When the load on a generator's three phases is uneven, currents are induced in bars that run through the rotor's pole faces. This part joins all the bars at one end of the rotor. Each rotor needs one at both ends: 1,200 a year.

Dimensions are from the shaft's axis and each of the four poles' centre lines:
- Bars: aluminium, 6 mm, at radius 124 mm, at ±7° and ±21° on every pole.
- Pole steel: body 90 mm wide out to 106 mm, then a shoe 146 mm wide out to radius 133.2 mm. Between poles, flats stand 70 mm from the axis. Field coils surround the poles, so nothing may project past this outline.
- Three steel bars, 12 mm, pass through each shoe 114.5 mm out, at 0 and ±28 mm sideways.
- Shaft: 80 mm at one end of the core, 90 mm at the other.

The rotor runs at 1,800 rpm and trips at 2,250.

The plate is an electrical joint first, so it is 1350, nearly pure aluminium. It conducts well and welds to the aluminium bars. It is flat, 3 mm thick and laser cut, which suits a detailed outline at 1,200 a year.

The outline repeats the pole steel. A full disc would make a simpler ring, but it would run through the space of the field coils. Current between poles passes round the hub instead, where the narrowest section is (70 − 46) × 3 = 72 mm².

The sixteen bar holes are 6.1 mm, close enough to weld the bar ends flush. The twelve holes for the steel bars are 12.4 mm. The bore is 92 mm: it clears the 90 mm end of the shaft by 1 mm all round, so the same plate fits both ends.

Soft metal carries its own spin easily. The rim reaches 0.133 × 236 = 31 m/s at the trip, and a free ring would see 2,700 × 31² = 2.6 N/mm².

The part in FreeCAD (millimetres):

```python
"""Damper plate."""

import math
import FreeCAD as App
import Part
from FreeCAD import Vector

STATOR_BORE = 270
AIR_GAP = 1.8
POLE_W = 90
SHOE_W = 146
SHOE_R = 106
ROOT_R = 70
POLE_LINER_T = 0.5
COIL_PLATE = (120, 3)
SUPPORT_D = 12
SUPPORT_PITCH = 28
DAMPER_D, DAMPER_CIRCLE, DAMPER_T = 6, 248, 3
SHAFT_D = 90
X = Vector(1, 0, 0)


def polar(radius, angle):
    return Vector(0, radius * math.cos(math.radians(angle)), radius * math.sin(math.radians(angle)))


def around(circle, count, start=0):
    return [polar(circle / 2, start + 360 * k / count) for k in range(count)]


def on_pole(pole, u, v):
    """Point at u along and v across the given pole."""
    return App.Rotation(X, 90 * pole).multVec(Vector(0, u, v))


def circles(centres, d):
    return [Part.makeCylinder(d / 2, DAMPER_T, at, X) for at in centres]


ROTOR_R = STATOR_BORE / 2 - AIR_GAP
DAMPERS = [at for a in (-21, -7, 7, 21) for at in around(DAMPER_CIRCLE, 4, a)]
SUPPORTS = [on_pole(pole, SHOE_R - POLE_LINER_T + COIL_PLATE[1] + SUPPORT_D / 2, k * SUPPORT_PITCH) for pole in range(4) for k in (-1, 0, 1)]


def rotor_outline():
    # the poles stand on a square root, turned by 45 degrees
    foot = ROOT_R * math.sqrt(2) - POLE_W / 2
    tip = math.sqrt(ROTOR_R**2 - (SHOE_W / 2) ** 2)
    half = [(foot, POLE_W / 2), (SHOE_R, POLE_W / 2), (SHOE_R, SHOE_W / 2), (tip, SHOE_W / 2)]
    edges = []
    for pole in range(4):
        rise = [on_pole(pole, u, -v) for u, v in half]
        fall = [on_pole(pole, u, v) for u, v in reversed(half)]
        fall.append(on_pole(pole + 1, foot, -POLE_W / 2))
        edges += [Part.LineSegment(a, b).toShape() for a, b in zip(rise, rise[1:])]
        edges.append(Part.Arc(rise[-1], on_pole(pole, ROTOR_R, 0), fall[0]).toShape())
        edges += [Part.LineSegment(a, b).toShape() for a, b in zip(fall, fall[1:])]
    return Part.Face(Part.Wire(edges))


plate = rotor_outline().extrude(X * DAMPER_T)
holes = circles([Vector(0, 0, 0)], SHAFT_D + 2)
holes += circles(DAMPERS, DAMPER_D + 0.1)
holes += circles(SUPPORTS, SUPPORT_D + 0.4)

result = plate.cut(holes)
Part.show(result)
```
